- Job: the round housing between the base plate and the lid of a hand-posed model arm. It encloses the electronics and carries the arm.
- Datum: centre of the plate's top face, z up.
- Plate: four countersunk M4 x 12 screws come up through its 5 mm on a Ø165 circle, at 45° to the x axis.
- Lid: its underside rests at z = 66.5 on a Ø176 edge. Its spigot is Ø170.5 and 2 long. Four M3 x 10 screws go up into it on a Ø154 circle, the first at 25°; its bosses end at z = 64.5.
- USB fitting: seats on a face at x = 94, centred at z = 38, with a Ø39.5 x 3 spigot. Three M3 x 20 screws from inside, on a Ø47 circle with one at the bottom, enter it by 5.
- Load: 12 N m of tipping and 9.5 N m of twist from the arm; 40 N when the plate is lifted.
- Dry room, black, ten a year.

The loads are small for a ring this wide. Tipping by 12 N m pulls two plate screws with 12 / 0.117 / 2 = 51 N each. A resin print with a 2.5 mm wall will do, and at ten a year it needs no mould.

The plate screws need threads, so four Ø10 bosses inside the wall take bonded M4 inserts. A Ø194 rim, 9 high, widens the foot. A groove from below leaves it walls of 3 to 3.5 mm.

At the top the bore is Ø171, which leaves the lid's spigot 0.25 mm all round. Four lugs, 5 thick, end at z = 64.5, so the lid's bosses land on them and the screws clamp solid material.

The fitting needs a flat face on a round wall. A Ø55 boss runs from x = 79 to 94; its 15 mm leave 5 mm of each M3 x 20 for the fitting. It is bored Ø40.

The part in build123d (millimetres):

```python
"""Drum."""

from build123d import *

BOND = 0.2
LEAD_IN = 0.3
CLEAR = {2: 2.4, 2.5: 2.9, 3: 3.4, 4: 4.5}  # clearance holes, by thread
INSERT_LENGTH = {2: 3, 2.5: 4, 3: 5, 4: 6}  # knurled brass inserts, bonded into the resin
DRUM_D, DRUM_H, DRUM_WALL = 176, 66.5, 2.5
RIM_D, RIM_H = 194, 9
DRUM_BOLT_CIRCLE = 165
LID_T = 7.5
LID_SPIGOT = 2
LID_BOLT_CIRCLE, LID_BOLT_TURN, LUG_T = 154, 25, 5
PORT_Z, PORT_D, PORT_BACK, PORT_FACE = 38, 55, 79, 94  # the drum's side boss
PORT_BORE, PORT_BOLT_CIRCLE = 40, 47
FLIP = Rot(180, 0, 0)
TO_REAR = Rot(0, 90, 0)


def round_about(radius, count, turn=0, z=0):
    return [Rot(0, 0, turn + 360 * k / count) * Pos(radius, 0, z) for k in range(count)]


PLATE_BOLTS = [p * FLIP for p in round_about(DRUM_BOLT_CIRCLE / 2, 4, 45)]
LID_BOLTS = [p * FLIP for p in round_about(LID_BOLT_CIRCLE / 2, 4, LID_BOLT_TURN, -LID_T - LID_SPIGOT)]
PORT = Pos(PORT_FACE, 0, PORT_Z) * TO_REAR
PORT_BOLTS = [p * FLIP for p in round_about(PORT_BOLT_CIRCLE / 2, 3)]


def polygon(points, plane=Plane.XY, radius=0):
    with BuildSketch(plane) as sketch:
        with BuildLine():
            Polyline(*points, close=True)
        make_face()
        if radius:
            fillet(sketch.vertices(), radius)
    return sketch.sketch


def spin(profile, place=Location(), mode=Mode.ADD):
    """Revolves (radius, z) corners about the z of place."""
    revolve(polygon(profile, Plane(place * Plane.XZ.location)), Axis(place), mode=mode)


def spin_at(places, profile, mode=Mode.SUBTRACT):
    """The same revolved feature at each place."""
    tool = revolve(polygon(profile, Plane.XZ), Axis.Z, mode=Mode.PRIVATE)
    with Locations(*places):
        add(tool, mode=mode)


def post(places, d, start, end, mode=Mode.ADD):
    """A cylinder along the z of each place."""
    with Locations(*(p * Pos(0, 0, (start + end) / 2) for p in places)):
        Cylinder(d / 2, abs(end - start), mode=mode)


def hole(places, d, start, end):
    post(places, d, start, end, Mode.SUBTRACT)


def block(x, y, z, place=Location(), mode=Mode.ADD):
    with Locations(place * Pos(sum(x) / 2, sum(y) / 2, sum(z) / 2)):
        Box(abs(x[1] - x[0]), abs(y[1] - y[0]), abs(z[1] - z[0]), mode=mode)


def seat(places, d, depth):
    """A blind hole with a lead-in."""
    spin_at(places, [(0, -depth), (d / 2, -depth), (d / 2, -LEAD_IN), (d / 2 + LEAD_IN, 0), (0, 0)])


def insert_seats(places, thread, room=2.0):
    """A bonded insert's seat, with room below it for the screw's tip."""
    r, tip, depth = (thread + 1 + BOND) / 2, CLEAR[thread] / 2, INSERT_LENGTH[thread]
    spin_at(places, [(0, -depth - room), (tip, -depth - room), (tip, -depth), (r, -depth), (r, -LEAD_IN), (r + LEAD_IN, 0), (0, 0)])


r, rim, inner = DRUM_D / 2, RIM_D / 2, DRUM_D / 2 - DRUM_WALL
lugs = [Pos(0, 0, DRUM_H + LID_T) * p for p in LID_BOLTS]
with BuildPart() as drum:
    spin([(inner, 0), (rim, 0), (rim, RIM_H - 1), (rim - 1, RIM_H), (r + 1.5, RIM_H), (r, RIM_H + 1.5), (r, DRUM_H), (inner + 0.5, DRUM_H),
          (inner, DRUM_H - 0.5)])
    spin([(r + 1, 0), (rim - 3, 0), (rim - 3, RIM_H - 3), (r + 1, RIM_H - 3)], mode=Mode.SUBTRACT)
    post(PLATE_BOLTS, 10, -RIM_H, 0)
    for k in range(4):  # lugs for the lid
        block((LID_BOLT_CIRCLE / 2 - 5, inner + 1), (-6, 6), (DRUM_H - LID_SPIGOT - LUG_T, DRUM_H - LID_SPIGOT), Rot(0, 0, LID_BOLT_TURN + 90 * k))
    post([PORT], PORT_D, PORT_BACK - PORT_FACE, 0)
    post([Pos(0, 0, DRUM_H)], 2 * inner, -LID_SPIGOT, 0, Mode.SUBTRACT)
    seat([PORT], PORT_BORE, 20)
    hole([PORT * p for p in PORT_BOLTS], CLEAR[3], 0, PORT_FACE - PORT_BACK)
    hole(lugs, CLEAR[3], 0, LUG_T)
    insert_seats(PLATE_BOLTS, 4)

result = drum.part
```
